This piston works in a 32 mm barrel at up to 9 bar, with 86.5 mm between the end caps and a 40 mm stroke. Its front faces the rod, which ends in a 20 mm stem: a pilot of 8.46 mm, 4 mm long, then an M8 thread over the last 13.5 mm. It carries two cups (32 x 24 x 3.5 mm), a guide ring (32 x 28.8 x 7 mm) with a magnet ring (28.4 x 24 x 3 mm) beneath it, and a 2 mm rubber buffer at the rear. At each end it must enter a 16 mm cushion seal before it stops, earlier at the rear. Thrust is 724 N. No air may leak along the rod's thread. Output is 10,000 a year.

Taking stroke and buffer from the free length leaves 86.5 − 40 − 2 = 44.5 mm for the body. I turn body and both cushion spears in one piece of 6061-T6, so they run true to each other. The spears are 16 mm across with tapered tips, 14 mm long in front and 24 mm behind the buffer.

The rod screws into a blind hole, so there is no leak path to seal. Its mouth is bored 8.5 mm to centre the pilot, and 12 mm of thread engages. The rear spear is hollow and broached for a 10 mm key to tighten it; 4.4 mm of metal stays between the two holes.

The body is 31.6 mm across, so the guide ring touches the barrel and the aluminium does not. Between front cup and guide ring it is waisted to 17 mm, which saves 29 g.

CAD program (CadQuery, mm):

```python
"""Piston. One piece with both cushion spears. The rod screws into a blind hole, so no air passes along it."""

import math
import cadquery as cq

BORE = 32
STROKE = 40  # from the rear cap to the front one; in use the clamp linkage that the rod drives stops it after 38
BARREL_L = 98.5
SPIGOT_L = 6
CUSHION_D = 16
STEM_D = 8
PILOT_D = 8.5
PILOT_BORE_L = 8
BUFFER_BORE = 15
BUFFER_T = 2
PISTON_D, PISTON_L = 31.6, BARREL_L - 2 * SPIGOT_L - BUFFER_T - STROKE
PISTON_EDGE, STEM_EDGE = 0.5, 0.2
LAND = 2  # beside each groove
CUP_D, CUP_GROOVE_W = 24, 4
WEAR_D, WEAR_W, WEAR_PLAY = 28.8, 7, 0.2
MAGNET_BORE, MAGNET_T, MAGNET_PLAY = 24, 3, 0.2
WAIST_D = 17
FRONT_SPEAR_L, REAR_SPEAR_L = 14, 24  # the rear one from the buffer's face
SPEAR_LEAD = (0.8, 2.5)
SPEAR_END = PISTON_L + BUFFER_T + REAR_SPEAR_L
PISTON_TAP_DRILL, PISTON_THREAD_END, PISTON_DRILL_END = 6.8, 8.5, 11.5
HOLLOW_D, HOLLOW_FROM, PISTON_SOCKET = 10, 19, 8  # the rear spear is hollow, and takes a 10 mm key
WEAR_GROOVE = PISTON_L - 2 * LAND - CUP_GROOVE_W - WEAR_W - WEAR_PLAY
WEAR_MIDDLE = WEAR_GROOVE + (WEAR_W + WEAR_PLAY) / 2
PISTON_GROOVES = [(CUP_D, LAND, CUP_GROOVE_W), (CUP_D, PISTON_L - LAND - CUP_GROOVE_W, CUP_GROOVE_W),  # diameter, start, width
                  (WAIST_D, 2 * LAND + CUP_GROOVE_W, WEAR_GROOVE - 3 * LAND - CUP_GROOVE_W),
                  (WEAR_D, WEAR_GROOVE, WEAR_W + WEAR_PLAY), (MAGNET_BORE, WEAR_MIDDLE - (MAGNET_T + MAGNET_PLAY) / 2, MAGNET_T + MAGNET_PLAY),
                  (BUFFER_BORE, PISTON_L, BUFFER_T)]


def cos(angle):
    return math.cos(math.radians(angle))


def tan(angle):
    return math.tan(math.radians(angle))


def drilled(steps, point=118, lead=0):
    """The half section of a hole from z = 0 down, through (diameter, depth) steps; the last ends in the drill's point."""
    corners, top = [(0, 0)], 0
    for diameter, depth in steps:
        corners += [(diameter / 2, -top), (diameter / 2, -depth)]
        top = depth
    if lead:
        corners[1:2] = [(steps[0][0] / 2 + lead, 0), (steps[0][0] / 2, -lead)]
    return corners + [(0, -top - steps[-1][0] / 2 / tan(point / 2))]


def turned(section):
    return cq.Workplane("XZ").polyline(section).close().revolve(360, (0, 0, 0), (0, 1, 0))


FRONT_SPEAR = [(CUSHION_D / 2 - SPEAR_LEAD[0], -FRONT_SPEAR_L), (CUSHION_D / 2, SPEAR_LEAD[1] - FRONT_SPEAR_L), (CUSHION_D / 2, 0),
               (PISTON_D / 2 - PISTON_EDGE, 0), (PISTON_D / 2, PISTON_EDGE)]
REAR_SPEAR = [(CUSHION_D / 2 - SPEAR_LEAD[0], SPEAR_END), (CUSHION_D / 2, SPEAR_END - SPEAR_LEAD[1]), (CUSHION_D / 2, PISTON_L),
              (PISTON_D / 2 - PISTON_EDGE, PISTON_L), (PISTON_D / 2, PISTON_L - PISTON_EDGE)]

stem_hole = [(PILOT_D, PILOT_BORE_L), (STEM_D, FRONT_SPEAR_L + PISTON_THREAD_END), (PISTON_TAP_DRILL, FRONT_SPEAR_L + PISTON_DRILL_END)]
piston = turned([(0, -FRONT_SPEAR_L), *FRONT_SPEAR, *REAR_SPEAR[::-1], (0, SPEAR_END)])
for d, start, width in PISTON_GROOVES:
    piston = piston.cut(cq.Workplane("XY").workplane(offset=start).circle(BORE).circle(d / 2).extrude(width))
piston = piston.cut(
    turned(drilled(stem_hole, 140, STEM_EDGE)).rotate((0, 0, 0), (1, 0, 0), 180).translate((0, 0, -FRONT_SPEAR_L))
)
piston = piston.cut(turned(drilled([(HOLLOW_D, SPEAR_END - HOLLOW_FROM)], 140)).translate((0, 0, SPEAR_END)))
piston = piston.cut(
    cq.Workplane("XY").workplane(offset=SPEAR_END)
    .polygon(6, 2 * (HOLLOW_D / 2 + 0.05) / cos(30))
    .extrude(-PISTON_SOCKET)
)

result = piston
```
